One shaft carries everything that turns in a servo motor, at 6000 rpm, with 3.05 Nm peak, 200 N radially at z = 19 and 70 N axially; z runs from the mounting face toward the load. In order it holds a coupling (12 h6, ending at z = 30, key 4 x 4 x 18 centred at 19), an optional lip seal 14 x 24 x 6 from 6.5 to 0.5, a 15 mm bearing from -1.5 to -10.5 that takes the thrust, a punched rotor core bored about 14 mm from -20.5 to -60.5 with a 2 mm plate at each end, a 10 mm bearing from -70.5 to -78.5, an 8 mm brake hub from -80.7 to -87.7 with 2 Nm on it, and an encoder hub bored 6 mm to -119.6 that must be clocked to the rotor. Behind the hub it passes an 8.6 mm hole, and 20,000 are made a year.

Everything has to slide on from one end or the other, so the diameters fall both ways from a 19 mm collar, which is the shoulder for the front bearing and the rotor. The steel is C45, turned from both ends, with the plain seats ground in one holding so that they run true.

Bending is worst at the front of the core's keyway, where 4.05 Nm on 254 mm³ gives 16 MPa. With the torque added, the coupling's key seat reaches about 24 MPa. The brake hub's key seat bears the most: 2 Nm on 86 mm³ gives 23 MPa in shear, equivalent to 40 MPa in tension, still low for C45. A circlip groove ahead of the front bearing locks its inner ring against the collar.

Punched bores vary, so the core's seat is knurled, and its crests bite. The keyways for coupling, core and brake hub all face the same way and are milled in one setting. A flat near the tail, in line with them, clocks the encoder. An M3 thread in the tail's end holds its hub. The load end has a plain centre hole. To grind the seats in one holding, the tail needs a centre too. A straight thread would meet the grinder's centre only with its edge, so its mouth has a 60° cone, 4 mm wide, which leaves 0.7 mm of flat face round it and 5.2 mm of thread.

The model, in FreeCAD:

```python
"""Shaft."""

import math
import FreeCAD as App
import Part
from FreeCAD import Vector

LEAD_IN = 0.3
SHIELD_L = 11.5
FRAME_L = 56
WALL_Z = -12.5
FRAME_Z = -SHIELD_L
HOUSING_Z = FRAME_Z - FRAME_L
STACK_Z, STACK_L = -20.5, 40
FRONT_BEARING, REAR_BEARING, ENCODER_BEARING = (15, 32, 9), (10, 26, 8), (10, 19, 5)  # 6002, 6000, 6800
FRONT_BEARING_Z = -1.5
WAVE_H = 1.5
REAR_BEARING_Z = HOUSING_Z + WALL_Z + WAVE_H + REAR_BEARING[2]
CORE_BORE = 14
CORE_KEYWAY_W = 3
CORE_KEYWAY_R = 6
BALANCE_T = 2
SHAFT_D, SHAFT_OUT, SHAFT_CHAMFER = 12, 30, 0.6  # 12 h6 shaft end
STEP_D, STEP_Z = 13.9, 7.5
SHAFT_COLLAR_D, SHAFT_NECK_D = 19, 13
SHAFT_CLIP_GROOVE_D = 14.3
SHAFT_CLIP_GROOVE_W = 1.1
SHAFT_CLIP_LAND = 1.5
PRESS = 0.02
CENTRE_HOLE_D, CENTRE_CONE_D, CENTRE_DEPTH = 1.6, 3.2, 3.5  # DIN 332 A
KEY_W, KEY_L, KEY_SEAT, KEY_Z = 4, 18, 2.5, 19  # DIN 6885 A
HUB_BORE = 8
HUB_PLAY = 0.02
HUB_L = 7
HUB_Z = -80.7
HUB_KEY_W = 2
HUB_KEY_L = 6
HUB_KEY_SEAT = 1.2
TAIL_D, TAIL_TAP = 6, 6.1
TAIL_CENTRE_D = 4  # 60 degree cone at the thread's mouth, to grind the seats between centres
DOG_X = 3.1
DOG_L = 1.5
MAGNET_Z = -91.2
MAGNET_L = 17.4
AIR_GAP = 0.12
ARMATURE_T = 2.88
DISC_T = 3
SPACER_L = AIR_GAP + ARMATURE_T + DISC_T
MAGNET_BACK = MAGNET_Z - MAGNET_L
TETHER_T = 0.3
ENCODER_FLANGE_T = 4
ENCODER_PAD_T = 1.7
ENCODER_LIP_T = 0.8
ENCODER_SHIM_T = 0.6
TETHER_Z = MAGNET_BACK - SPACER_L
ENCODER_Z = TETHER_Z - TETHER_T - ENCODER_PAD_T - ENCODER_FLANGE_T
ENCODER_L = ENCODER_LIP_T + 2 * ENCODER_BEARING[2] + ENCODER_SHIM_T
HUB_FRONT_Z = ENCODER_L + 0.2
TAIL_FROM, TAIL_Z = ENCODER_Z + HUB_FRONT_Z + LEAD_IN, ENCODER_Z + 1


def slope(length, angle):
    return length * math.tan(math.radians(angle))


def half_section(*points):
    """Face of (radius, z) points, to be revolved about z."""
    corners = [Vector(r, 0, z) for r, z in points]
    return Part.Face(Part.makePolygon(corners + corners[:1]))


def sleeve(bore, outside, z0, z1):
    return half_section((bore / 2, z0), (outside / 2, z0), (outside / 2, z1), (bore / 2, z1))


CIRCLIP_Z = FRONT_BEARING_Z - FRONT_BEARING[2]


def stepped(steps, start, chamfer):
    """(radius, z) outline of (diameter, end z) steps, with a chamfer on every outside corner; a low step is all chamfer."""
    points, z = [], start
    for k, (d, end) in enumerate(steps):
        r, way = d / 2, math.copysign(1, end - z)
        before = steps[k - 1][0] / 2 if k else 0
        after = steps[k + 1][0] / 2 if k + 1 < len(steps) else 0
        rise, fall = (step if step < 2 * chamfer else chamfer for step in (r - before, r - after))
        points += [(r - rise, z), (r, z + way * rise)] if rise > 0 else [(r, z)]
        points += [(r, end - way * fall), (r - fall, end)] if fall > 0 else [(r, end)]
        z = end
    return [p for p, previous in zip(points, [(-1, 0), *points]) if math.dist(p, previous) > 1e-6]


CORE_FRONT, CORE_REAR = STACK_Z + BALANCE_T, STACK_Z - STACK_L - BALANCE_T
KNURL_D, KNURL_END = CORE_BORE + PRESS, CORE_REAR - 1  # straight knurl DIN 82 RAA 0.5, drawn plain; its crests rise to 14.15
SHAFT_STEPS = [(SHAFT_D - 0.005, STEP_Z), (STEP_D, FRONT_BEARING_Z + SHAFT_CLIP_GROOVE_W + SHAFT_CLIP_LAND), (FRONT_BEARING[0] + 0.01, CIRCLIP_Z), (SHAFT_COLLAR_D, CORE_FRONT),
               (CORE_BORE + 2 * PRESS, STACK_Z), (KNURL_D, KNURL_END), (SHAFT_NECK_D, REAR_BEARING_Z), (REAR_BEARING[0] + 0.01, HUB_Z),
               (HUB_BORE - HUB_PLAY, TAIL_FROM), (TAIL_D - 0.01, TAIL_Z)]
SHAFT_LINE = [(SHAFT_D / 2 - SHAFT_CHAMFER, SHAFT_OUT), (SHAFT_STEPS[0][0] / 2, SHAFT_OUT - SHAFT_CHAMFER), *stepped(SHAFT_STEPS, SHAFT_OUT, LEAD_IN)[2:]]
HUB_KEY_Z, HUB_KEY_R = HUB_Z - HUB_L / 2, HUB_BORE / 2 - HUB_KEY_SEAT
CORE_KEYWAY_ENDS = (STACK_Z + CORE_KEYWAY_W / 2, REAR_BEARING_Z - CORE_KEYWAY_W)
KEYWAYS = [(SHAFT_D / 2 - KEY_SEAT, KEY_Z, KEY_L, KEY_W - PRESS),
           (CORE_KEYWAY_R, sum(CORE_KEYWAY_ENDS) / 2, CORE_KEYWAY_ENDS[0] - CORE_KEYWAY_ENDS[1], CORE_KEYWAY_W),
           (HUB_KEY_R, HUB_KEY_Z, HUB_KEY_L, HUB_KEY_W - PRESS)]


def keyway(floor, middle, length, width):
    """Round-ended slot along z, cut outwards along x from its floor."""
    r, half = width / 2, (length - width) / 2
    low, high = middle - half, middle + half
    a, b = Vector(floor, -r, low), Vector(floor, r, low)
    c, d = Vector(floor, r, high), Vector(floor, -r, high)
    outline = Part.Wire([
        Part.Arc(a, Vector(floor, 0, low - r), b).toShape(),
        Part.LineSegment(b, c).toShape(),
        Part.Arc(c, Vector(floor, 0, high + r), d).toShape(),
        Part.LineSegment(d, a).toShape(),
    ])
    return Part.Face(outline).extrude(Vector(width, 0, 0))


ORIGIN, AXIS = Vector(0, 0, 0), Vector(0, 0, 1)

cone = SHAFT_OUT - (CENTRE_CONE_D - CENTRE_HOLE_D) / 2 / slope(1, 30)
shaft = half_section((0, SHAFT_OUT - CENTRE_DEPTH), (CENTRE_HOLE_D / 2, SHAFT_OUT - CENTRE_DEPTH), (CENTRE_HOLE_D / 2, cone),
                     (CENTRE_CONE_D / 2, SHAFT_OUT), *SHAFT_LINE, (0, TAIL_Z)).revolve(ORIGIN, AXIS, 360)
groove = sleeve(SHAFT_CLIP_GROOVE_D, SHAFT_COLLAR_D, FRONT_BEARING_Z, FRONT_BEARING_Z + SHAFT_CLIP_GROOVE_W)
shaft = shaft.cut(groove.revolve(ORIGIN, AXIS, 360))
shaft = shaft.cut(Part.makeBox(HUB_BORE, HUB_BORE, DOG_L, Vector(DOG_X, -HUB_BORE / 2, TAIL_FROM)))
for floor, middle, length, width in KEYWAYS:
    shaft = shaft.cut(keyway(floor, middle, length, width))
shaft = shaft.cut(Part.makeCylinder(3 / 2, TAIL_TAP, Vector(0, 0, TAIL_Z)))
shaft = shaft.cut(Part.makeCone(TAIL_CENTRE_D / 2, 0, TAIL_CENTRE_D / 2 / slope(1, 30), Vector(0, 0, TAIL_Z)))

result = shaft.removeSplitter()
Part.show(result)
```
